Between a robot's last joint and its tool flange sits a short housing for a small circuit board, with a socket and a push button in its side. The joint's output seats on one end with a Ø48 mm pilot 3 mm long, eight M3 screws on Ø64 mm (first at 33.75°) and a 3 mm dowel at 101.25°. The tool flange seats 37 mm further on with a Ø56 mm pilot and six M3 screws on Ø71 mm, every 60° from 0°, and carries the Ø54 mm board. The M12 socket sits at 0°, 19 mm from the joint's end, and the M8 button at 90°, 29 mm from it; both need flat sealing seats. The joint's outside is Ø80 mm, its peak torque is 28 N m, the tool and its load weigh 5 kg, the air is humid, and the need is 100 a year.

Both ends are round and must share an axis, so this is a lathe part: 6061-T6 hollow bar, turned to Ø80 × 37 mm, then drilled, port-milled and painted.

The two screw circles, at 32 and 35.5 mm radius, set the wall. A Ø56 mm room makes it 12 mm thick, and leaves 2.5 mm inside the inner threads and 3 mm outside the outer ones. The room doubles as the tool flange's pilot bore. Toward the joint a 4 mm lip narrows it to the Ø48 mm pilot. Eight M3 screws share the peak torque at 28 / (8 × 0.032) = 109 N each.

Socket and button screw into threads through the wall. Each has a flat seat 38.5 mm from the axis, 3 mm wider than its thread, for the seal. The socket's seat spans 11.5 to 26.5 mm, between the end holes, which stop at 8.5 and 28.5 mm. A fine groove runs round the outside, and a dot marks the joint's zero.

The part in CadQuery (millimetres):

```python
"""Tool housing. The joint's end is at z = 0 and the tool flange's at z = -37; angles run counter-clockwise as seen from the joint."""

from math import cos, radians, sin
import cadquery as cq

EDGE = 0.4
LINE, ZERO_MARK, ZERO_MARK_AT = 0.3, (1.5, 0.6), 2  # fine seams; diameter and depth of the zero marks, and their distance from the joint

R, PILOT_R = 40, 24  # housing
BOLT, BOLTS, BOLT_R, DOWEL = 3, 8, 32, 3  # output flange
TOOL_HOUSING, TOOL_ROOM_R, TOOL_SCREW_R, TOOL_PORT_Z, TOOL_PORT_FLAT = 37, 28, 35.5, -19, 38.5
TOOL_GROOVE_Z = (-17, -16)
PITCH = {3: 0.5}


def polar(r, angles):
    return [(r * cos(radians(a)), r * sin(radians(a))) for a in angles]


def rods(d, length, places, z=0):
    return cq.Workplane("XY", origin=(0, 0, z)).pushPoints(places).circle(d / 2).extrude(length)


def cross_hole(d, r, depth, z, angle):
    """A hole that starts at radius r and runs towards the axis."""
    x, y = polar(1, [angle])[0]
    plane = cq.Plane(origin=(r * x, r * y, z), xDir=(0, 0, 1), normal=(-x, -y, 0))
    return cq.Workplane(plane).circle(d / 2).extrude(depth)


SOCKET_ANGLE, BUTTON_ANGLE, BUTTON_Z = 0, 90, -29
TOOL_SCREW_ANGLES = (60, 120, 180, 240, 300, 360)
TOOL_HOUSING_PROFILE = [(TOOL_ROOM_R, -TOOL_HOUSING), (R, -TOOL_HOUSING), (R, 0), (PILOT_R, 0), (PILOT_R, -4), (TOOL_ROOM_R, -4)]

piece = (
    cq.Workplane("XZ")
    .polyline(TOOL_HOUSING_PROFILE)
    .close()
    .revolve(360, (0, 0, 0), (0, 1, 0))
    .faces("<Z or >Z")
    .edges()
    .chamfer(EDGE)
)

groove = (
    cq.Workplane("XY", origin=(0, 0, TOOL_GROOVE_Z[0]))
    .circle(R + 1)
    .circle(R - LINE)
    .extrude(TOOL_GROOVE_Z[1] - TOOL_GROOVE_Z[0])
)
piece = piece.cut(groove)

# The ring of screws that joins two links, and the tool's screws: blind taps
link_screws = polar(BOLT_R, [360 * (k + 0.75) / BOLTS for k in range(BOLTS)])
tool_screws = polar(TOOL_SCREW_R, TOOL_SCREW_ANGLES)
for d, depth in ((BOLT, 7.5), (BOLT - PITCH[BOLT], 7.5 + 2 * PITCH[BOLT])):
    piece = piece.cut(rods(d, -depth, link_screws))
    piece = piece.cut(rods(d, depth, tool_screws, -TOOL_HOUSING))

# Reamed dowel hole with its drilled end
dowel_x, dowel_y = polar(BOLT_R, [90 + 90 / BOLTS])[0]
ream_depth, drill_r = DOWEL + 1, DOWEL / 2 - 0.1
link_dowel = (
    cq.Workplane("XZ", origin=(dowel_x, dowel_y, 0))
    .polyline([
        (0, 0),
        (DOWEL / 2, 0),
        (DOWEL / 2, -ream_depth),
        (drill_r, -ream_depth),
        (drill_r, -ream_depth - 0.5),
        (0, -ream_depth - 0.5 - 0.6 * drill_r),
    ])
    .close()
    .revolve(360, (0, 0, 0), (0, 1, 0))
)
piece = piece.cut(link_dowel)

# A dot beside the joint's seam; the one on the other link is brought in line with it to set the encoder.
piece = piece.cut(cross_hole(ZERO_MARK[0], R, ZERO_MARK[1], -ZERO_MARK_AT, 0))

# Socket and button ports, each with a flat around its thread
for angle, d, z in ((SOCKET_ANGLE, 12, TOOL_PORT_Z), (BUTTON_ANGLE, 8, BUTTON_Z)):
    piece = piece.cut(cross_hole(d + 3, R, R - TOOL_PORT_FLAT, z, angle))
    piece = piece.cut(cross_hole(d, TOOL_PORT_FLAT, TOOL_PORT_FLAT - TOOL_ROOM_R + 1, z, angle))

result = piece
```
